The turning body of a flat reducer joins a thin gear's brim to the driven link and guides sixty crossed rollers, 2 x 1.9 mm, on a 39.5 mm circle; it may be up to 58 mm across, and 3,000 a year are needed. With heights from the reducer's back and angles from one brim screw, the brim ends at 1.5 mm with a 39.98 mm spigot 0.8 mm high, a 41.5 x 0.7 mm O-ring and M2.5 screws at 0 and 180 degrees, while eight M2.5 socket head bolts come from the front on a 47 mm circle, first at 22.5 degrees. The rollers lie at 4.7 mm round a 39 mm inner ring and enter past a 3.495 mm plug with a 90 degree head, at 191.25 degrees, crossed by a 2 mm dowel at 23.3 mm radius; a 40 x 1.6 mm lip seal sits at 7 mm, a fixed plate lies at 13.5 mm, and the link tilts it with 10 N m.

Sixty rollers need a hard, true track, so the whole ring is 100Cr6, turned from tube, milled, drilled, hardened through and ground. The track is ground with the plug pinned in, which leaves no step at the hole.

The ring is 52 mm across and 10 mm high. Its 40 mm bore takes the spigot behind and the lip seal in front; between them a 39.6 mm land forms the seal's shoulder and carries the vee.

The loading hole is 3.5 mm, because a roller's diagonal is √(2² + 1.9²) = 2.8 mm. It lies midway between two holes of the bolt circle, with about 1.5 mm of steel on each side. The dowel's hole is blind and opens at the back, where the brim covers it.

Head pockets 2.7 mm deep sink the 2.5 mm bolt heads and open to the rim. Eight tapped holes lie between them, two for the brim screws. A groove 0.55 mm deep squeezes the O-ring by a fifth.

CAD program (FreeCAD, mm):

```python
"""Housing."""

import math

import FreeCAD as App
import Part
from FreeCAD import Vector

M25 = 2.5
M25_CLEAR = 2.7
DOWEL_D = 2.0  # H7, for ISO 2338 pins
EDGE = 0.2  # broken edges
LEAD_IN = 0.3
HOLE_EDGE = 0.1
OUTSIDE_D = 52.0
BRIM_T = 1.5
HOUSING_T = 10.0
HOUSING_TOP = BRIM_T + HOUSING_T
HOUSING_BORE = 40.0  # H7, seats the lip seal in front and the brim's spigot behind
RACE_BORE = 39.6  # between the two seats
PILOT_DEPTH = 1.0
HOUSING_BOLT_CIRCLE = 47.0
HOUSING_BOLTS = 8  # and as many tapped holes between them
HOUSING_STEP = 180 / HOUSING_BOLTS
POCKET_W = 5.5  # for ISO 4762 M2.5 heads
POCKET_DEPTH = 2.7
ROLLER_D = 2.0
ROLLER_CIRCLE = 39.5
TRACK_Z = 4.7
VEE = ROLLER_D / math.sqrt(2)  # from the roller circle to where the flanks would meet
RELIEF_W, RELIEF_DEPTH = 0.5, 1.45  # grinding relief, from the roller circle
PLUG_D = 3.5
PLUG_ANGLE = 180 + HOUSING_STEP / 2
PLUG_MOUTH_D = 5.0
PIN_R = 23.3
PIN_HOLE_DEPTH = 7.5
SEAL_Z = 7.0
SEAT_LEAD = (0.2, 0.5)
BRIM_ORING_D, BRIM_CORD = 41.5, 0.7
BRIM_GROOVE_W, BRIM_GROOVE_DEPTH = 1.0, 0.55

ORIGIN = Vector(0, 0, 0)
UP = Vector(0, 0, 1)
DOWN = Vector(0, 0, -1)


def polar(radius, degrees):
    return radius * math.cos(math.radians(degrees)), radius * math.sin(math.radians(degrees))


def polygon_face(points):
    return Part.Face(Part.makePolygon(points + points[:1]))


def vee_groove():
    """Section (r, z) of the raceway with its relief, from the back to the front."""
    mouth = VEE - (RACE_BORE - ROLLER_CIRCLE) / 2
    half = [
        ((RACE_BORE - ROLLER_CIRCLE) / 2, mouth),
        (VEE - RELIEF_W / 2, RELIEF_W / 2),
        (RELIEF_DEPTH, RELIEF_W / 2),
    ]
    points = [(r, -z) for r, z in half] + half[::-1]
    return [(ROLLER_CIRCLE / 2 + r, TRACK_Z + z) for r, z in points]


def around(shape, count, start=0.0):
    """Copies of a shape, evenly spaced about the Z axis."""
    return [shape.rotated(ORIGIN, UP, start + i * 360 / count) for i in range(count)]


def countersunk(radius, sink_radius, depth, point, direction):
    """A hole with a 90 degree countersink, drilled from a point."""
    hole = Part.makeCylinder(radius, depth, point, direction)
    return hole.fuse(Part.makeCone(sink_radius, 0, sink_radius, point, direction))


def head_pockets(z, circle, count, width, depth, start=0.0):
    """Pockets for screw heads, open to the rim, with broken edges."""
    x = circle / 2
    side = [
        (width / 2, z - depth),
        (width / 2, z - HOLE_EDGE),
        (width / 2 + HOLE_EDGE, z),
    ]
    half = [Vector(x, 0, z - depth)] + [Vector(x, y, h) for y, h in side] + [Vector(x, 0, z)]
    full = [Vector(x, y, h) for y, h in side] + [Vector(x, -y, h) for y, h in reversed(side)]
    inner_end = polygon_face(half).revolve(Vector(x, 0, 0), UP, 180)
    channel = polygon_face(full).extrude(Vector(width, 0, 0))
    return around(inner_end.fuse(channel).removeSplitter(), count, start)


groove_r = (BRIM_ORING_D + BRIM_CORD) / 2
section = [
    (HOUSING_BORE / 2 + LEAD_IN, BRIM_T),
    (groove_r - BRIM_GROOVE_W / 2, BRIM_T),
    (groove_r - BRIM_GROOVE_W / 2, BRIM_T + BRIM_GROOVE_DEPTH),
    (groove_r + BRIM_GROOVE_W / 2, BRIM_T + BRIM_GROOVE_DEPTH),
    (groove_r + BRIM_GROOVE_W / 2, BRIM_T),
    (OUTSIDE_D / 2 - EDGE, BRIM_T),
    (OUTSIDE_D / 2, BRIM_T + EDGE),
    (OUTSIDE_D / 2, HOUSING_TOP - EDGE),
    (OUTSIDE_D / 2 - EDGE, HOUSING_TOP),
    (HOUSING_BORE / 2 + SEAT_LEAD[0], HOUSING_TOP),
    (HOUSING_BORE / 2, HOUSING_TOP - SEAT_LEAD[1]),
    (HOUSING_BORE / 2, SEAL_Z),
    (RACE_BORE / 2, SEAL_Z),
    *vee_groove()[::-1],
    (RACE_BORE / 2, BRIM_T + PILOT_DEPTH),
    (HOUSING_BORE / 2, BRIM_T + PILOT_DEPTH),
    (HOUSING_BORE / 2, BRIM_T + LEAD_IN),
]
housing = polygon_face([Vector(r, 0, z) for r, z in section]).revolve(ORIGIN, UP, 360)

# Bolt holes in their head pockets, and tapped holes between them
housing = housing.cut(
    head_pockets(HOUSING_TOP, HOUSING_BOLT_CIRCLE, HOUSING_BOLTS, POCKET_W, POCKET_DEPTH, HOUSING_STEP)
)
bolt_hole = countersunk(
    M25_CLEAR / 2,
    M25_CLEAR / 2 + HOLE_EDGE,
    HOUSING_TOP,
    Vector(HOUSING_BOLT_CIRCLE / 2, 0, HOUSING_TOP - POCKET_DEPTH),
    DOWN,
)
housing = housing.cut(around(bolt_hole, HOUSING_BOLTS, HOUSING_STEP))
tapped_hole = countersunk(
    M25 / 2, M25 / 2 + EDGE, HOUSING_TOP, Vector(HOUSING_BOLT_CIRCLE / 2, 0, HOUSING_TOP), DOWN
)
housing = housing.cut(around(tapped_hole, HOUSING_BOLTS))
rear_sink = Part.makeCone(
    M25 / 2 + HOLE_EDGE, 0, M25 / 2 + HOLE_EDGE, Vector(HOUSING_BOLT_CIRCLE / 2, 0, BRIM_T), UP
)
housing = housing.cut(around(rear_sink, HOUSING_BOLTS))

# Loading hole for the rollers, and the hole of the plug's pin
clear = 1.0  # the countersink carries on this far outside the rim
loading_hole = countersunk(
    PLUG_D / 2,
    PLUG_MOUTH_D / 2 + clear,
    OUTSIDE_D / 2 + clear,
    Vector(*polar(OUTSIDE_D / 2 + clear, PLUG_ANGLE), TRACK_Z),
    Vector(*polar(-1, PLUG_ANGLE), 0),
)
housing = housing.cut(loading_hole)
pin_hole = countersunk(
    DOWEL_D / 2, DOWEL_D / 2 + EDGE, PIN_HOLE_DEPTH, Vector(*polar(PIN_R, PLUG_ANGLE), BRIM_T), UP
)
housing = housing.cut(pin_hole)

result = housing.removeSplitter()
Part.show(result)
```
